An 870 g battery lies lengthwise in the nose of a drone and must not slide forward, even at 3 g, which is 26 N. Design the front stop.

Datum: the tray's top face, midway between two M3 screw holes at y ±12 mm, x forward. The camera bracket's foot, 1.5 mm thick, already lies on the tray under these screws, and the stop shares them. The bracket turns upward ahead of the screws, and its bend begins at x 6.

The battery's front end is at x -11. A foam pad 2 mm thick goes between it and the stop, 32 mm wide and 22 mm high, with its middle 17 mm above the tray. The screw heads are 5.7 mm across and need a flat seat. The stop goes in and out through the hatch above. Thirty a year.

A simple angle does this: 1.5 mm 5052-H32, laser-cut and bent once. This alloy takes the 2 mm inside radius without cracking.

The upright's rear face stands at x -9, exactly one pad thickness from the battery. It rises 28.5 mm from the bracket's foot, so its top is 30 mm above the tray and the whole pad is backed. The width is 36 mm for the 32 mm pad.

The push acts about 15 mm above the middle of the foot's thickness: 26 × 15 = 390 N mm. Where the screw holes narrow the foot to 29.2 mm, its section modulus is 11 mm³. The stress is about 35 N/mm², well below yield, so no gusset is needed.

The foot points forward, away from the battery, and is 14.5 mm long. It ends 0.5 mm short of the bracket's bend. The two 3.4 mm holes lie 9 mm from the upright's face, which keeps the screw heads clear of the bend.

The part in FreeCAD (millimetres):

```python
"""Stop angle. It lies on the foot of the camera bracket, under the same two screws.

x is the drone's own, with the screws at 193.5; z = 0 is the top of the bracket's foot, 1.5 above the tray.
"""

import math

import FreeCAD as App
import Part
from FreeCAD import Vector

M3_CLEAR = 3.4
BRACKET_SCREWS = (193.5, 12)
BATTERY = (110, 50, 75)
BATTERY_X = 127.5
BATTERY_PAD = 2
STOP_H = 30
STOP_FOOT = 14.5
BRACKET_W = 36
BRACKET_T = 1.5
BRACKET_R = 2
STOPS_X = [BATTERY_X + end * (BATTERY[0] / 2 + BATTERY_PAD) for end in (-1, 1)]


def paired(points):
    return [(x, side * y) for x, y in points for side in (1, -1)]


face, t = STOPS_X[1], BRACKET_T


def point(x, z):
    return Vector(x, -BRACKET_W / 2, z)


# Both bend radii share one centre, at (face + bend, bend)
bend = BRACKET_R + t
outer_mid = bend - bend * math.sqrt(0.5)
inner_mid = bend - BRACKET_R * math.sqrt(0.5)

outer_start, outer_end = point(face, bend), point(face + bend, 0)
inner_start, inner_end = point(face + bend, t), point(face + t, bend)
foot_bottom, foot_top = point(face + STOP_FOOT, 0), point(face + STOP_FOOT, t)
top_inner, top_outer = point(face + t, STOP_H - t), point(face, STOP_H - t)

side = Part.Wire([
    Part.Arc(outer_start, point(face + outer_mid, outer_mid), outer_end).toShape(),
    Part.LineSegment(outer_end, foot_bottom).toShape(),
    Part.LineSegment(foot_bottom, foot_top).toShape(),
    Part.LineSegment(foot_top, inner_start).toShape(),
    Part.Arc(inner_start, point(face + inner_mid, inner_mid), inner_end).toShape(),
    Part.LineSegment(inner_end, top_inner).toShape(),
    Part.LineSegment(top_inner, top_outer).toShape(),
    Part.LineSegment(top_outer, outer_start).toShape(),
])
angle = Part.Face(side).extrude(Vector(0, BRACKET_W, 0))

for x, y in paired([BRACKET_SCREWS]):
    angle = angle.cut(Part.makeCylinder(M3_CLEAR / 2, 4 * t, Vector(x, y, -2 * t)))

result = angle
Part.show(result)
```
